A panel fork is carried from one side only, and this piece links its plate to the post. Origin: the fork's middle line, y to the rear, z = 0 on the post's top.

- Post: 30 wide, centred at x = -331, y = 318 to 518. M8 threads at y = 343, 393, 443, 493; 8 mm pins, standing 10 high, at y = 368 and 468.
- Fork plate: underside at z = 30, x = ±200, y = 5 to 275. M8 threads at x = -142 and -182, y = 30, 85, 195; 8 mm pins, 10 long, at x = -162, y = 57 and 195. The fork's fingers, 20 high, lie against this underside; the nearest has its side at x = -114 and ends at y = 265.
- A flat valve, 100 × 90, on top at (-262, 350), with M5 screws at x = -300 and -224.

Fixed screw heads pass at z = -5.8. The fork and panel weigh 20 kg, centred at (0, -435). Clean room; sixty a year.

The post's top and the plate's underside are 30 mm apart, so the bridge is a flat plate of that thickness, milled from aluminium 6061-T6 in two set-ups.

In plan it runs diagonally from the post to the fork plate, and overlaps that by 75 mm along its full depth. This keeps it wide where it bends: at y = 318 it is 211 mm across. 196 N × 0.753 m = 148 Nm there gives under 5 MPa, so stiffness rather than strength is served.

Only 5.8 mm is free below, so the fork's screws go in from underneath with sunk heads. The post's screws are sunk from above. Both clamp 20 mm.

For the fork, the first pin enters a reamed hole and the second a slot that points at it, 2 mm longer than the pin. The slot sets the angle and leaves the 138 mm distance free. The valve gets two blind M5 threads.

The model, in FreeCAD:

```python
"""Lower bridge."""

import math
import FreeCAD as App
import Part
from FreeCAD import Vector


def grid(xs, ys):
    return [(x, y) for x in xs for y in ys]


def both(*values):
    return [side * v for v in values for side in (-1, 1)]


def row(count, pitch):
    return [(k - (count - 1) / 2) * pitch for k in range(count)]


def shifted(points, dx, dy):
    return [(x + dx, y + dy) for x, y in points]


PITCH = {3: 0.5, 4: 0.7, 5: 0.8, 6: 1, 8: 1.25, 10: 1.5, 12: 1.75, 16: 2, 24: 3}
TAP_DRILL = {3: 2.5, 4: 3.3, 5: 4.2, 6: 5, 8: 6.8, 10: 8.5, 12: 10.2, 16: 14, 24: 21}
CLEAR = {3: 3.4, 4: 4.5, 5: 5.5, 6: 6.6, 8: 9, 10: 11, 12: 13.5, 16: 17.5}
COUNTERBORE = {4: 8, 5: 10, 6: 11, 8: 15, 10: 18, 12: 20, 16: 26}
HAND_DOWEL = (8, 22)
DOWEL_SLOT = (2, 0.05)  # of two dowels far apart, the second enters a slot that is so much longer and wider than itself
UNIT_Y = -57
SPINE_W = 280
HAND_STROKE = 1200
SLIDER_Y = UNIT_Y + HAND_STROKE / 2
SLIDER_L = 200
NECK_A = (176, 286)  # the upper hand's neck is the longer: its post passes outside an 810 wide panel on the lower hand
POST_X, POST_DOWEL_X, PIN_DEPTH = row(4, 50), both(50), 12
HAND_POST_T = 30
HAND_POST_X = [SPINE_W / 2 + a + HAND_POST_T / 2 for a in NECK_A]
CARRIER_Y = 125  # the hands' own origin
HAND_LEAD = SLIDER_Y - CARRIER_Y  # they reach so far ahead of their sliders, so that a panel comes right out past the arm unit's nose
HAND_PLATE, HAND_PLATE_Y = (400, 270, 25), 140  # its middle lies so far behind the hand's origin
BRIDGE_X = 125
BRIDGE_H = (30, 75)
BRIDGE_Y = (HAND_LEAD, 110)  # the middle of each bridge's seat on its post
LOWER_BRIDGE_NOSE = (205, 300)
LOWER_BRIDGE_HEEL = 240
BRIDGE_SEAT = 20
HAND_HOLES, HAND_DOWELS = grid((142, 182), (30, 85, 195)), [(162, 57), (162, 195)]
LOWER_HAND_DOWELS = [(-x, y) for x, y in HAND_DOWELS]
VALVE_HOLES = grid(both(38), [0])
VALVE_AT = ((-262, 350), (100, 258))
WAYS = {"+Z": Vector(0, 0, 1), "-Z": Vector(0, 0, -1)}


def spots(out, level, points):
    """Places on the face that looks along out, at that level."""
    return [(Vector(x, y, level), WAYS[out]) for x, y in points]


def sink(places, d, depth):
    return [Part.makeCylinder(d / 2, depth, point, -out) for point, out in places]


def reamed(places, d, depth, through=True):
    tools = sink(places, d, depth)
    if not through:
        tools += sink(places, d - 0.3, depth + 2)
    return tools


def tapped(places, m, depth, through=False):
    """A blind thread is drilled three pitches deeper."""
    tools = sink(places, m, depth)
    if not through:
        tools += sink(places, TAP_DRILL[m], depth + 3 * PITCH[m])
    return tools


def counterbored(places, m, depth, seat):
    """For a cap screw that clamps the thickness seat."""
    return sink(places, CLEAR[m], depth) + sink(places, COUNTERBORE[m], depth - seat)


def dowel_slot(d, pair):
    """The slot for a pair's second dowel. It points at the first, so it sets the angle and leaves their distance free."""
    (x0, y0), (x, y), (longer, wider) = *pair, DOWEL_SLOT
    r = (d + wider) / 2
    s = (d + longer) / 2 - r
    slot = Part.Face(Part.Wire([
        Part.LineSegment(Vector(-s, -r, 0), Vector(s, -r, 0)).toShape(),
        Part.Arc(Vector(s, -r, 0), Vector(s + r, 0, 0), Vector(s, r, 0)).toShape(),
        Part.LineSegment(Vector(s, r, 0), Vector(-s, r, 0)).toShape(),
        Part.Arc(Vector(-s, r, 0), Vector(-s - r, 0, 0), Vector(-s, -r, 0)).toShape(),
    ]))
    angle = math.degrees(math.atan2(y - y0, x - x0))
    slot.Placement = App.Placement(Vector(x, y, 0), App.Rotation(Vector(0, 0, 1), angle))
    return slot


def on_post(k, along):
    """Places on a post's top, about the hand's origin."""
    return shifted(grid([0], along), (2 * k - 1) * HAND_POST_X[k], BRIDGE_Y[k])


def make_lower_bridge():
    """About the hand's origin; it reaches forward from the post, and the hand plate lies on it."""
    high, outer, front, (nose, waist) = BRIDGE_H[0], HAND_POST_X[0] + HAND_POST_T / 2, HAND_PLATE_Y - HAND_PLATE[1] / 2, LOWER_BRIDGE_NOSE
    near, far = (BRIDGE_Y[0] + y for y in both(SLIDER_L / 2))
    corners = [Vector(-x, y, 0) for x, y in ((BRIDGE_X, front), (BRIDGE_X, waist), (LOWER_BRIDGE_HEEL, far), (outer, far), (outer, near), (nose, front))]
    bridge = Part.Face(Part.makePolygon(corners + corners[:1])).extrude(Vector(0, 0, high))
    bridge = bridge.makeFillet(3, [e for e in bridge.Edges if e.BoundBox.ZLength > high / 2])

    tools = counterbored(spots("+Z", high, on_post(0, POST_X)), 8, high, BRIDGE_SEAT)
    tools += reamed(spots("-Z", 0, on_post(0, POST_DOWEL_X)), HAND_DOWEL[0], PIN_DEPTH, through=False)
    tools += counterbored(spots("-Z", 0, [(-x, y) for x, y in HAND_HOLES]), 8, high, BRIDGE_SEAT)
    tools += reamed(spots("+Z", high, LOWER_HAND_DOWELS[:1]), HAND_DOWEL[0], PIN_DEPTH, through=False)
    slot = dowel_slot(HAND_DOWEL[0], LOWER_HAND_DOWELS)
    tools.append(slot.translated(Vector(0, 0, high - PIN_DEPTH)).extrude(Vector(0, 0, PIN_DEPTH)))
    tools += tapped(spots("+Z", high, shifted(VALVE_HOLES, *VALVE_AT[0])), 5, 13)
    return bridge.cut(tools).removeSplitter()


result = make_lower_bridge()
Part.show(result)
```
